- Quick clamp for a band saw's vise: a hand lever turns the sleeve, which pushes a cam ring along the lead screw.
- Datum: the screw's axis and the thrust shoulder in the iron housing, 41 to 50 mm in diameter.
- Housing: bore 40 for 11 mm outward of the shoulder, bore 50 inward.
- Lead screw: its 16.95 mm shank turns inside the sleeve.
- Cam ring: can't turn. Its two ramps, at radii of 14 to 24 mm, rise at 7 mm per half turn, from 13.3 to 8 mm inward of the shoulder.
- Lever: M12 × 1 foot, 9.5 mm long, 24 mm outward. The crank starts at 39.5 mm.
- Swing 90°: the first 36° idle, the other 54° move the ring 2.1 mm. It must hold by friction.
- Thrust 4 kN; grease, coolant and chips; 1,500 a year.

The sleeve has to turn a quarter turn of the lever into 2.1 mm of travel under 4 kN, and stay where it is left. It is turned, and its two ramps are milled, case-hardened and ground, because they slide under load at every clamping.

The ramps rise 7 mm in half a turn, to match the ring. Released, they stand 1.4 mm clear of it (7 × 36/180), which gives the idle 36°. Each covers 136°; the cutter runs out in the gaps. The thrust tries to unwind the sleeve with 2.2 mm of lever (14 mm/2π). Friction acts at about 19 mm on the ramps and 23 mm on the shoulder, so a coefficient of 0.06 already holds it.

A 49.4 mm flange, 6.4 mm thick, carries the thrust into the housing at about 7 MPa (4,000 N / 596 mm²). The 39.95 mm journal runs in the housing. At the lever its wall is 10 mm, so the 9.5 mm foot stops short of the turning screw.

The model, in build123d:

```python
"""Cam sleeve. z runs outward along the screw's axis, with the thrust shoulder at z = 454; y points along the lever."""

import math
from functools import cache
from build123d import *

ADD = Mode.ADD
CUT = Mode.SUBTRACT
X, Y, Z = Vector(1, 0, 0), Vector(0, 1, 0), Vector(0, 0, 1)
ORIGIN = (0, 0, 0)


def at(point, way=Z, across=None):
    """The place with its origin at point, its z along way and its x along across."""
    way = Vector(way).normalized()
    guide = Vector(across) if across is not None else (Y if abs(way.X) > 0.9 else X)
    return Plane(origin=point, x_dir=guide - way * guide.dot(way), z_dir=way).location


def spot(frame, point=ORIGIN):
    return (frame * Pos(point)).position


def heading(frame, way):
    return spot(frame, way) - spot(frame)


def polar(radius, angle, z=0):
    return Vector(radius * math.cos(math.radians(angle)), radius * math.sin(math.radians(angle)), z)


PLAY = 0.05
SHANK_D = 17
RAMP_X = 439
CAM_RISE = 7
CAM_SWING = 90
CAM_BACK = 454
CAM_SHOULDER_D = 50
CAM_IDLE = 36
CAM_GAP, CAM_STROKE = (CAM_RISE * angle / 180 for angle in (CAM_IDLE, CAM_SWING - CAM_IDLE))
RAMP_R = (14, 24)
RAMP_START = 44
RAMP_CLEAR = 0.2
SLEEVE_RAMP_X = RAMP_X + CAM_RISE + CAM_GAP
SLEEVE_RAMPS = Pos(0, 0, SLEEVE_RAMP_X) * Rot(180, 0, 0)
SLEEVE_D = 40
SLEEVE_END = 490
LEVER_X = 478
LEVER_SEAT = SLEEVE_D / 2 - 1.5
LEVER_SEAT_D = 15
LEVER_FOOT_D = 12


def outline(corners):
    """A sketch through corners (x, y), or (x, y, radius) where they are rounded."""
    with BuildSketch() as sketch:
        with BuildLine():
            Polyline(*[corner[:2] for corner in corners], close=True)
        make_face()
        for x, y, radius in (corner for corner in corners if len(corner) > 2):
            fillet(sketch.vertices().sort_by_distance((x, y, 0))[0], radius)
    return sketch.sketch


def bosses(diameter, places, way, length, mode=ADD):
    with Locations(*[at(place, way) for place in places]):
        Cylinder(diameter / 2, length, align=(Align.CENTER, Align.CENTER, Align.MIN), mode=mode)


def holes(diameter, places, way, depth):
    bosses(diameter, places, way, depth, CUT)


def disc(diameter, z, mode=ADD):
    bosses(diameter, [(0, 0, min(z))], Z, abs(z[1] - z[0]), mode)


def turned(profile, mode=ADD, frame=Pos(), arc=360):
    """Revolves corners (radius, z) about the frame's z."""
    sketch = outline(profile) if isinstance(profile, list) else profile
    revolve(frame * Plane.XZ.location * sketch, Axis(spot(frame), heading(frame, Z)), arc, mode=mode)


def stepped(start, *steps, ease=0.5):
    """The profile of a shaft from start through steps (diameter, end), chamfered at both ends."""
    corners, z = [], start
    for diameter, end in steps:
        corners, z = corners + [(diameter / 2, z), (diameter / 2, end)], end
    first, last = corners[0][0], corners[-1][0]
    return [(0, start), (first - ease, start), (first, start + ease), *corners[1:-1], (last, z - ease), (last - ease, z), (0, z)]


@cache
def cam_ramps():
    """Two helical ramps that rise from z = 0; the cutter runs out between them."""
    with BuildPart() as ramp:
        with BuildLine():
            rims = [Spline(*[polar(radius, angle, CAM_RISE * angle / 180) for angle in range(RAMP_START, 181, 4)]) for radius in RAMP_R]
        extrude(Face.make_surface_from_curves(*[rim.edge() for rim in rims]), CAM_RISE + 0.5, dir=-Z)
    return [Rot(0, 0, angle) * ramp.part for angle in (0, 180)]


def cam_sleeve_body():
    turned(stepped(SLEEVE_RAMP_X + RAMP_CLEAR, (CAM_SHOULDER_D - 0.6, CAM_BACK), (SLEEVE_D - PLAY, SLEEVE_END)))
    disc(SHANK_D, (RAMP_X, SLEEVE_END), CUT)


with BuildPart() as sleeve:
    cam_sleeve_body()
    with Locations(SLEEVE_RAMPS):
        add(cam_ramps())
    holes(LEVER_SEAT_D, [(0, LEVER_SEAT, LEVER_X)], Y, 5)
    holes(LEVER_FOOT_D, [(0, LEVER_SEAT, LEVER_X)], -Y, LEVER_SEAT)

result = sleeve.part
```
